A syringe curls a toy excavator's bucket through this lever, which turns by 117 degrees on a 2 mm shaft fixed across the end of a stick 7.5 mm wide and 6 mm deep. Taking the shaft's axis and the stick's side face as datums, the lever has the space from the face to 8.6 mm out, less 0.1 mm of play at each end; there a plunger begins, whose 2 mm pin it must grip 15 mm above the axis and which pushes with 14 N, centred 11.6 mm out. The bucket's pad lies 12.5 mm below the axis, centred 4.4 mm in from the face under the stick, with a key (4.4 mm round, with a tongue 8 by 1.4 mm along the shaft, 0.8 mm high) and a 2 mm countersunk screw from above. We need 20,000 a year.

The plunger pushes well outside the stick, so the lever tends to rock on its shaft. With 0.2 mm of clearance, a 3 mm wall alone, 2.4 mm between the bore's chamfers, would let it tilt by almost 5 degrees. A boss on the outer side lengthens the bore to 8.4 mm, and the tilt drops to about 1.5 degrees. A second boss gives the plunger's pin the same length, with three crush ribs to grip it.

The upright is 3 mm thick. From it a foot reaches under the stick and carries the bucket. A recess in its sole takes the key with 0.05 mm of play all round, so the bucket can't twist on its single screw, whose head sinks into the foot.

The lever is injection moulded in ABS. The tool parts at the upright's back; one slide forms the sole and another the countersunk hole.

The part in build123d (millimetres):

```python
"""Bucket lever. The boss at the hinge turns on its shaft; the boss at the top grips the plunger's pin."""

from math import radians, tan
from build123d import *

PITCH = 5
GRIP_HOLE = 2.05  # guides a shaft, which short ribs in it grip
CRUSH_BORE, CRUSH_R, CRUSH_L, CRUSH_RIBS = 1.94, 0.3, 1.5, 3  # a thumb flattens the ribs with 20 to 25 N
FREE_HOLE = 2.2  # in mouldings: a shaft turns in it, and a screw passes
PLAY = 0.1  # at each face of a turning piece
LEAD_IN = 0.3
DRAFT = 0.6  # degrees
BAR_D = 7.5
BRACKET_W = 10
BRACKET_T = 2
BRACKET_H = 30.5
BRACKET_ROOT_R = 0.5
BRACKET_ROWS = [(k + 1.5) * PITCH for k in range(5)]  # heights of the middle holes; a pair lies half a pitch under each
LEVER_T, LEVER_FOOT_L, LEVER_BOSS_D = 3, 14, 4.6  # the bosses lie on the far side
LEVER_SCREW = 7.5  # from the upright's back
KEY_D, KEY_L, KEY_W, KEY_H, KEY_PLAY = 4.4, 8, 1.4, 0.8, 0.05  # the bucket's key, in a recess of the sole
SLEEVE_L = 5.5
SPACER_L = 3
EYE_HALF = 3  # half the plunger's width at the cross hole
HEAD_D = 3.8
LEVER_R = 3 * PITCH
LEVER_FOOT = BRACKET_ROWS[-1] - LEVER_R  # from the bucket pin to the lever's sole
FACE = BAR_D / 2
LEVER_Y = FACE + PLAY + LEVER_T
EYE_GAP = EYE_HALF + PLAY  # from a syringe's axis to the sleeve or boss beside its plunger
BUCKET_RAM_Y = FACE + SPACER_L + SLEEVE_L + EYE_GAP
LEVER_BOSS_L = BUCKET_RAM_Y - EYE_GAP - LEVER_Y
BASE = (Align.CENTER, Align.CENTER, Align.MIN)
ACROSS = Rot(-90, 0, 0)  # turns Z along a link's pins
OVER = Rot(180, 0, 0)


def lead_in(d, deep=LEAD_IN):
    """The chamfer at the mouth of a hole, which runs from XY up."""
    with BuildPart() as mouth:
        Cone(d / 2 + deep, d / 2 - deep, 2 * deep, align=BASE)
    return mouth.part


def shaft_bore(d, length, ribs_at=None, blind=False):
    """A bore from its mouth on XY up, with lead-ins; ribs_at is the middle of the crush ribs, if it grips."""
    with BuildPart() as bore:
        Cylinder(d / 2, length, align=BASE)
        if ribs_at:
            with Locations((0, 0, ribs_at)), PolarLocations(CRUSH_BORE / 2 + CRUSH_R, CRUSH_RIBS, start_angle=180 / CRUSH_RIBS):
                Cylinder(CRUSH_R, CRUSH_L, mode=Mode.SUBTRACT)
        add(lead_in(d))
        if not blind:
            add(Pos(0, 0, length) * OVER * lead_in(d))
    return bore.part


def angle_piece(wall, foot_l, screw_y, rows):
    """An upright with middle holes at the heights in rows. Its back lies on XZ and the sole on XY; the foot points along +Y."""
    r, slope = BRACKET_W / 2, tan(radians(DRAFT))
    with BuildPart() as angle:
        with BuildSketch(Plane.YZ):
            with BuildLine():
                Polyline((0, 0), (foot_l, 0), (foot_l, BRACKET_T - (foot_l - screw_y) * slope),
                         (wall, BRACKET_T + (screw_y - wall) * slope), (wall, BRACKET_H), (0, BRACKET_H), close=True)
            section = make_face()
            fillet(section.vertices().sort_by_distance((wall, BRACKET_T, 0))[0], BRACKET_ROOT_R)
        extrude(amount=r, both=True)
        with BuildSketch(Plane.XZ):  # the upright's round top and its holes
            with Locations((0, BRACKET_H - r)):
                Rectangle(BRACKET_W, r, align=(Align.CENTER, Align.MIN))
                Circle(r, mode=Mode.SUBTRACT)
            with Locations(*[(0, z) for z in rows], *[(x, z - PITCH / 2) for z in BRACKET_ROWS for x in (-PITCH / 2, PITCH / 2)]):
                Circle(FREE_HOLE / 2)
        extrude(amount=-wall, mode=Mode.SUBTRACT)
        with BuildSketch():  # the foot's drafted sides and round end
            Rectangle(BRACKET_W, foot_l, align=(Align.CENTER, Align.MIN))
            toe_y = foot_l - r
            toe_x = r - toe_y * slope
            with BuildLine():
                Polyline((-toe_x, toe_y), (-r, 0), (r, 0), (toe_x, toe_y))
                ThreePointArc((toe_x, toe_y), (0, toe_y + toe_x - PLAY), (-toe_x, toe_y))
            make_face(mode=Mode.SUBTRACT)
        extrude(amount=BRACKET_H, mode=Mode.SUBTRACT)
    return angle.part


def key_outline(play=0):
    """A round boss with a tongue along X, which locates and clocks the bucket."""
    with BuildSketch() as key:
        Circle(KEY_D / 2 + play)
        SlotOverall(KEY_L + 2 * play, KEY_W + 2 * play)
    return key.sketch


hinge, eye, bearing = LEVER_FOOT, LEVER_FOOT + LEVER_R, LEVER_BOSS_L + LEVER_T
with BuildPart() as lever:
    add(angle_piece(LEVER_T, LEVER_FOOT_L, LEVER_SCREW, [z for z in BRACKET_ROWS if z not in (hinge, eye)]))
    with BuildSketch(Plane.XZ):
        with Locations((0, hinge), (0, eye)):
            Circle(LEVER_BOSS_D / 2)
    extrude(amount=LEVER_BOSS_L, taper=DRAFT)
    add(Pos(0, -LEVER_BOSS_L, hinge) * ACROSS * shaft_bore(FREE_HOLE, bearing), mode=Mode.SUBTRACT)
    add(Pos(0, -LEVER_BOSS_L, eye) * ACROSS * shaft_bore(GRIP_HOLE, bearing, LEVER_BOSS_L), mode=Mode.SUBTRACT)
    extrude(Pos(0, LEVER_SCREW) * Rot(0, 0, 90) * key_outline(KEY_PLAY), KEY_H, mode=Mode.SUBTRACT)
    with Locations((0, LEVER_SCREW, BRACKET_T + PLAY)):
        CounterSinkHole(FREE_HOLE / 2, HEAD_D / 2 + PLAY, BRACKET_T, 90)

result = lever.part
```
